A pull handle is screwed to a server's perforated front plate, which is only 1 mm thick and would bend under the 200 N pull. Design the part behind the plate that takes this load to the plate's fixings.

Datum: the middle between the handle's two screws, on the plate's back; x outward, z up, y to the rear.

- Handle screws: M3 × 6, at z ±24, put in from behind. The handle needs 4 mm of their length.
- Plate fixings: 4.2 mm posts at x −74, z ±23, and the side wall, whose flange is at x 32.
- A fan plate stands at y 19. Its 76 mm air opening is centred at x −29, z −2, and must stay as open as possible.
- Floor and lid are at z −43 and 42.5.

The same part must serve the left and right sides: 6,000 a year.

The load needs depth, and the air needs a thin obstacle. Both ask for sheet standing on edge. I blank the part from 1 mm galvanised steel and fold it into a channel, with two long beams joined by a 14 mm wide web.

The web lies on the plate's back and has the two screw holes. With 1 mm each of web and plate, 4 mm of screw reaches the handle. The beams lie at z ±29, outside the posts, and run from x −82 to 27, so they span nearly the whole way between the fixings. They are 18.7 mm deep, 0.3 mm short of the fan plate.

Each beam takes 100 N: 100 × 74 × 32 / 106 = 2,234 N·mm. Beside the web, bend reliefs leave 15.7 mm of depth, so the stress is 2,234 / 41 = 54 MPa. The part is symmetrical in height, so turned over it fits the other side.

The part in CadQuery (millimetres):

```python
"""Handle brace. Two beams, edge-on to the air, take a handle's load from the thin grille to the wall and the standoffs.

The origin is at the server's middle, rear and underside, and y runs to the front. The brief's datum is at (190, 799, 44).
"""

import cadquery as cq

SIDES = (1, -1)
T, R = 1, 1  # thickness, inside radius
BEND = R + T
RELIEF = 1.2
M3_CLEAR = 3.2
DEPTH = 800
HEIGHT = 87.5
FRONT_PLATE = 779
FRONT_MID = 44
HANDLE_X = 190
HANDLE_SPAN = 48

HANDLE_SCREWS = [(HANDLE_X, FRONT_MID + s * HANDLE_SPAN / 2) for s in SIDES]


def block(x0, x1, y0, y1, z0, z1):
    return cq.Workplane("XY", origin=(x0, y0, z0)).box(x1 - x0, y1 - y0, z1 - z0, centered=False)


front, back, reach, half = DEPTH - T, FRONT_PLATE + T + 0.3, HANDLE_SPAN / 2 + 5.5, 7
low, high = FRONT_MID - reach, FRONT_MID + reach

beams = block(108, 217, back, front, low, low + T).union(block(108, 217, back, front, high - T, high))
relief = block(HANDLE_X - half - RELIEF, HANDLE_X + half + RELIEF, front - BEND - 1, front, 0, HEIGHT)

folded = (
    cq.Workplane("YZ", origin=(HANDLE_X - half, 0, 0))
    .moveTo(back, low)
    .lineTo(front - BEND, low)
    .tangentArcPoint((BEND, BEND))
    .lineTo(front, high - BEND)
    .tangentArcPoint((-BEND, BEND))
    .lineTo(back, high)
    .lineTo(back, high - T)
    .lineTo(front - BEND, high - T)
    .tangentArcPoint((R, -R))
    .lineTo(front - T, low + BEND)
    .tangentArcPoint((-R, -R))
    .lineTo(back, low + T)
    .close()
    .extrude(2 * half)
)

screw_holes = (
    cq.Workplane("XZ", origin=(0, front, 0))
    .pushPoints(HANDLE_SCREWS)
    .circle(M3_CLEAR / 2)
    .extrude(T)
)

brace = beams.cut(relief).union(folded).cut(screw_holes)

result = brace
```
